When a swinging arm is parked, a spring plunger drops into a hole in a fixed disc below. This part carries the plunger's foot on the arm's head.

- Datum: the top of the head's floor, on the vertical outer face of its cheek.
- The cheek offers four M8 threads, 32 mm to each side of centre, at 12 and 46 mm above the datum.
- The foot is 48 mm wide and 19 mm thick. Its underside lies 35 mm below the datum and it projects outwards; the plunger's axis is 45.5 mm from the cheek's face.
- The fixed disc's top is 36.7 mm below the datum and must not be touched.
- Load: 2 kN sideways at the plunger, parallel to the cheek.
- Indoors, 150 a year.

A flat plate against the cheek does the job, with the foot welded to its outer face. It is laser-cut from 9.5 mm S355 and zinc plated with the foot.

The lower edge ends level with the foot's underside, 1.6 mm above the disc. There the plate is 60 mm wide, which leaves 6 mm beside the foot for the weld. It widens to 88 mm at the screws.

The 2 kN acts about 69 mm below the middle of the screw group: 138 N m in the plate's plane. Over four screws 36 mm from that middle it gives about 1 kN each, plus 0.5 kN direct. The plunger's 45.5 mm offset from the cheek adds 91 N m, about 0.7 kN of pull on a screw. Clamped M8 screws hold that by friction, so plain 9 mm holes are enough and no dowels are needed.

The part in build123d (millimetres):

```python
"""Lock plate, drawn lying flat: y is the height over the top of the head's floor, and z runs outwards from the cheek's face."""

from build123d import *

T6 = 6.35
T10 = 9.53
T19 = 19.05
CLEAR = {4: 4.5, 5: 5.5, 6: 6.6, 8: 9, 10: 11, 12: 13.5}
SLEW_DISC_Z = 148
FLOOR_Z = 172
LOCK_GAP = 1.6
LOCK_SCREW_ZS = (12, 46)
LOCK_SCREW_X = 32
LOCK_Z = SLEW_DISC_Z + T6 + LOCK_GAP - FLOOR_Z - T19  # underside of the parking lock, just over the disc
LOCK_PLATE = [(-30, LOCK_Z), (30, LOCK_Z), (44, 0, 20), (44, 58, 6), (-44, 58, 6), (-44, 0, 20)]
DOWN = (Align.CENTER, Align.CENTER, Align.MAX)


def outline(corners, plane=Plane.XY):
    """A sketch through corners (x, y) or (x, y, radius)."""
    with BuildSketch(plane) as sketch:
        Polygon(*[c[:2] for c in corners], align=None)
        for x, y, *radius in corners:
            if radius:
                fillet(sketch.vertices().sort_by_distance((x, y, 0))[0], radius[0])
    return sketch.sketch


def drill(places, d, depth=None):
    """Through holes, or with a depth, holes that run from each place against its z."""
    with Locations(*places):
        if depth:
            Cylinder(d / 2, depth, align=DOWN, mode=Mode.SUBTRACT)
        else:
            Hole(d / 2)


LOCK_SCREWS = [(side * LOCK_SCREW_X, z) for side in (-1, 1) for z in LOCK_SCREW_ZS]

with BuildPart() as plate:
    extrude(outline(LOCK_PLATE), T10)
    drill(LOCK_SCREWS, CLEAR[8])

result = plate.part
```
